Each end of a carton gripper's vacuum chamber needs a lid. Two per gripper make 2,000 a year. Measure from the centre of the chamber's end.

- Chamber end: 200 mm wide, 58 high. The opening is 166 wide, from 25 below centre to 19 above.
- M6 threads in the chamber at ±91 across, ±20 up and down.
- A gasket, 1 mm thick, lies between. Vacuum up to −0.75 bar.
- The foam pad under the chamber runs on below the lid and presses against it in use. It ends 10.3 mm beyond the chamber's end, of which the squeezed gasket takes 0.8 mm.
- A mounting plate lies 40 mm above the chamber's top. Between them, on the chamber, stand the vacuum ejector and a vacuum switch, both 30 mm high.
- The gripper is knocked against cartons and pallets.

The foam has to be backed right to its end, so the lid fills the 9.5 mm that the gasket leaves: plate of 9.53 mm, with its lower edge flush with the chamber's underside. The vacuum itself asks for much less, as it only presses the lid on with 166 × 44 × 0.075 ≈ 550 N. The spare thickness helps against knocks.

I laser cut it from aluminium 6061-T6, which keeps weight off the wrist, and drill four 6.6 mm holes for M6 screws at ±91, ±20. All four lie outside the opening, so the gasket seals inside them.

The plate is 200 mm wide, like the chamber, and 80 mm high. It stands 22 mm above the chamber's top, 18 mm short of the mounting plate's level. There it takes knocks on the gripper's end ahead of the ejector and the switch, though their upper 8 mm stand above it. The corners are rounded by 4 mm. It is the same at both ends.

The model, in FreeCAD:

```python
"""Chamber end plate."""

import FreeCAD as App
import Part
from FreeCAD import Vector


def corners(a, b):
    return [(a, b), (-a, b), (-a, -b), (a, -b)]


CHAMBER_W = 200
CHAMBER_H = 58
END_T = 9.53
END_SCREWS = corners(91, 20)


def oblong(a0, a1, b0, b1, r, height):
    """A rectangle with round corners, as a plate that stands on z = 0."""
    box = Part.makeBox(a1 - a0, b1 - b0, height, Vector(a0, b0, 0))
    return box.makeFillet(r, [e for e in box.Edges if e.BoundBox.ZLength > height / 2])


def clear(d):
    """ISO 273 clearance hole."""
    return {3: 3.4, 4: 4.5, 5: 5.5, 6: 6.6, 8: 9, 10: 11, 12: 13.5, 16: 17.5, 20: 22}[d]


part = oblong(-CHAMBER_W / 2, CHAMBER_W / 2, -CHAMBER_H / 2, CHAMBER_H / 2 + 22, 4, END_T)
holes = [Part.makeCylinder(clear(6) / 2, END_T + 2, Vector(x, y, -1)) for x, y in END_SCREWS]

result = part.cut(holes)
Part.show(result)
```
